- Covers the motor end and cables in a robot's far shoulder cheek.
- Datum: the arm axis, on the cover's rim plane. X forward (left, seen from outside), Y up, heights outward.
- Seat: 67 mm radius round the datum, widening down to a foot from X −115 to 15.
- M4 threads at (−41.9, 45.9), (35.8, 50.8), (60.1, −15.8), (19.2, −74.8), (10.2, −133), (−110.2, −133) and (−89.4, −34.8).
- Inside: the motor's end, radius 23, stands 15.7 mm high; a cable guide, radius 52, stands 12.2 mm high.
- The fixed base's top lies at Y −146, and the cover turns above it. The turntable's edge, radius 108 about an upright axis at X −50 and 84.8 mm inboard, should run on smoothly into the cover.
- Indoors, IP40, on a gasket; knocks only. 300 a year.

The curved form and 300 a year point to a sand casting. I use A356 with a 4 mm wall over one core; the rim is milled flat for the gasket, then the shell is tumbled and painted.

The dome rises 22 mm, which leaves 18 mm inside and 2.3 mm over the motor's end. Its flank stays wide enough to pass the cable guide.

At the foot a skirt is trimmed to the turntable's 108 mm radius, so the round edge carries on up into the dome. The lower edge stops 2.8 mm above the base.

Each of the seven screws has an open notch, 8 mm wide, with 4 mm of metal under the head. The driver reaches it straight on and the screws stay short. Where the flank falls away at three screws, small pads keep that thickness.

The part in FreeCAD (millimetres):

```python
"""Far shoulder cover.

X = 0 is the turntable's axis and Y = 0 the underside of the base, so the arm axis lies at X 50, Y 350.
The rim lies on Z = 0. The cover is drawn toward +Z and mirrored at the end, so the finished part rises toward -Z.
"""

import math
import FreeCAD as App
import Part
from FreeCAD import Vector

J2_AHEAD = 50
J2_HEIGHT = 350
J2_AT = (J2_AHEAD, J2_HEIGHT)
DRAFT = 1.5
STOCK = 1.5
COVER_WALL = 4
GASKET_GAP = 0.8
RIM_INSET, NOTCH, NOTCH_FLOOR, NOTCH_RUN = 5, 8, 4, 12
CLEAR = 4.5
RIM_R = 108
TABLE_UNDER = 206
TABLE_EDGE = 213
CHEEK_IN, CHEEK_SEAT, CHEEK_R, CHEEK_HALF, SHOULDER_COVER_HIGH, SKIRT_TOP = 52, 84, 68, 66, 22, 300
CHEEK = ((*J2_AT, CHEEK_R), (26, 255, 92), (4 - CHEEK_HALF, 174, 4), (CHEEK_HALF - 4, 174, 4), (126, 242, -60))
CHEEK_RIM = (*CHEEK[:2], (4 - CHEEK_HALF, TABLE_UNDER + 4, 4), (CHEEK_HALF - 4, TABLE_UNDER + 4, 4), CHEEK[4])
SHOULDER_CROWN = ((49, 352, 52), (26, 262, 76), (-44, 178, 4), (32, 178, 4), (122, 230, -86))
SHOULDER_SCREWS = ((8, 396), (86, 401), (111, 334), (73, 273), (62, 217), (-62, 217), (-41, 316))


def arcs(rounds, inset=0.0, least=2.0):
    """Each round of an outline, set in by inset, as x, y, radius and the angles at which the outline enters and leaves it."""
    normals = [math.atan2(b[1] - a[1], b[0] - a[0]) - math.acos((a[2] - b[2]) / math.dist(a[:2], b[:2])) for a, b in zip(rounds, (*rounds[1:], rounds[0]))]
    out = []
    for (x, y, r), a, b in zip(rounds, (normals[-1], *normals), normals):
        sweep = (b - a) % math.tau if r > 0 else -((a - b) % math.tau)
        kept = math.copysign(max(math.copysign(1, r) * (r - inset), min(abs(r), least)), r)
        shift = (kept - r + inset) / math.cos(sweep / 2) if abs(kept - r + inset) > 1e-9 else 0
        out.append((x - shift * math.cos(a + sweep / 2), y - shift * math.sin(a + sweep / 2), kept, a, a + sweep))
    return out


def outline(rounds, inset=0.0, z=0.0):
    spots = [[Vector(x + r * math.cos(t), y + r * math.sin(t), z) for t in (a, (a + b) / 2, b)] for x, y, r, a, b in arcs(rounds, inset)]
    edges = []
    for arc, after in zip(spots, (*spots[1:], spots[0])):
        edges.append(Part.Arc(*arc).toShape())
        edges.append(Part.LineSegment(arc[2], after[0]).toShape())
    return Part.Wire(edges)


def drafted(length, draft=DRAFT):
    return abs(length) * math.tan(math.radians(draft))


def prism(rounds, z0, z1, inset=0.0, draft=DRAFT):
    """An outline at z0, drawn to z1 and narrowing by the draft."""
    return Part.makeLoft([outline(rounds, inset, z0), outline(rounds, inset + drafted(z1 - z0, draft), z1)], True, True)


def boss(d, z0, z1, draft=DRAFT):
    """A round boss on the Z axis, d across at its end z1."""
    return Part.makeCone(d / 2 + drafted(z1 - z0, draft), d / 2, abs(z1 - z0), Vector(0, 0, z0), Vector(0, 0, z1 - z0))


def spun(points):
    """A half section of (radius, y), revolved about the turntable's axis."""
    z = -CHEEK_SEAT - GASKET_GAP
    corners = [Vector(r, y, z) for r, y in points]
    face = Part.Face(Part.makePolygon(corners + corners[:1]))
    return face.revolve(Vector(0, 0, z), Vector(0, 1, 0), 360)


def dome(foot, crown, z0, z1, wall=0.0):
    """A cover's bulge from its foot at z0 to its flat crown at z1; with wall, the room under it."""
    turns = [math.radians(12 + 14 * k) for k in range(6)]
    sections = []
    for turn in turns:
        run, rise = ((f(turn) - f(turns[0])) / (f(turns[-1]) - f(turns[0])) for f in (math.cos, math.sin))
        rounds = [tuple(a + (b - a) * run for a, b in zip(p, q)) for p, q in zip(foot, crown)]
        sections.append(outline(rounds, wall, z0 + rise * (z1 - z0 - wall)))
    return Part.makeLoft(sections, True, False, False, 8)


def along_rim(rounds, near):
    """Cover screws along a rim, next to the places given: x, y and the way out in degrees."""
    edge, line = outline(rounds), outline(rounds, RIM_INSET)
    spots = [line.distToShape(Part.Vertex(x, y, 0))[1][0][0] for x, y in near]
    ways = [edge.distToShape(Part.Vertex(p))[1][0][0] - p for p in spots]
    return [(round(p.x, 1), round(p.y, 1), round(math.degrees(math.atan2(w.y, w.x)))) for p, w in zip(spots, ways)]


def at_each(places, solid):
    return [solid.translated(Vector(x, y, 0)) for x, y, *_ in places]


SHOULDER_RIM = tuple((x, y, r - drafted(CHEEK_SEAT - CHEEK_IN)) for x, y, r in CHEEK_RIM)
SHOULDER_HOLES = along_rim(SHOULDER_RIM, SHOULDER_SCREWS)


def shoulder_bulge(wall):
    """The shoulder cover's dome, with the skirt that carries the round of the table up into it."""
    rim = RIM_R - wall
    foot = tuple((x, y, r - drafted(CHEEK_SEAT - CHEEK_IN)) for x, y, r in CHEEK)
    bulge = dome(foot, SHOULDER_CROWN, -STOCK, SHOULDER_COVER_HIGH, wall)
    skirt = spun([(0, TABLE_UNDER - 9), (rim + 1, TABLE_UNDER - 9), (rim + 1, TABLE_EDGE - 6), (rim - 11, SKIRT_TOP), (0, SKIRT_TOP)])
    bulge = bulge.fuse(skirt.common(prism(foot, 1, 30, wall + 8, 10)))
    bulge = bulge.cut(spun([(rim, 150), (200, 150), (200, SKIRT_TOP), (rim + 38, SKIRT_TOP), (rim, TABLE_EDGE)]))
    if not wall:  # pads under the screws where the flank falls away
        bulge = bulge.fuse(at_each(SHOULDER_HOLES[3:6], boss(NOTCH + 1, -STOCK, NOTCH_FLOOR)))
    low = TABLE_UNDER + 0.8 + wall
    side = [Vector(-150, y, z) for y, z in ((low, -STOCK), (450, -STOCK), (450, 40), (low + drafted(40 + STOCK), 40))]
    above_table = Part.Face(Part.makePolygon(side + side[:1])).extrude(Vector(300, 0, 0))
    return bulge.common(above_table).removeSplitter()


def cover_room():
    """The room under the cover, with a boss behind each screw."""
    return shoulder_bulge(COVER_WALL).cut(at_each(SHOULDER_HOLES, boss(NOTCH + 5, 60, -2 * STOCK)))


def make_shoulder_cover():
    """A cast shell with its rim faced, and a hole and an open notch for each screw."""
    notch = Part.Face(outline(((NOTCH_RUN, 0, NOTCH / 2), (0, 0, NOTCH / 2)), z=NOTCH_FLOOR)).extrude(Vector(0, 0, 60 - NOTCH_FLOOR))
    hole = Part.makeCylinder(CLEAR / 2, NOTCH_FLOOR + 2, Vector(0, 0, -1))
    shell = shoulder_bulge(0).cut(cover_room())
    shell = shell.cut(Part.makeBox(1200, 1200, 10, Vector(-600, -600, -10)))
    shell = shell.cut([notch.rotated(Vector(0, 0, 0), Vector(0, 0, 1), way).translated(Vector(x, y, 0)) for x, y, way in SHOULDER_HOLES])
    shell = shell.cut(at_each(SHOULDER_HOLES, hole))
    return shell.removeSplitter()


part = make_shoulder_cover()

result = part.mirror(Vector(0, 0, 0), Vector(0, 0, 1))
Part.show(result)
```
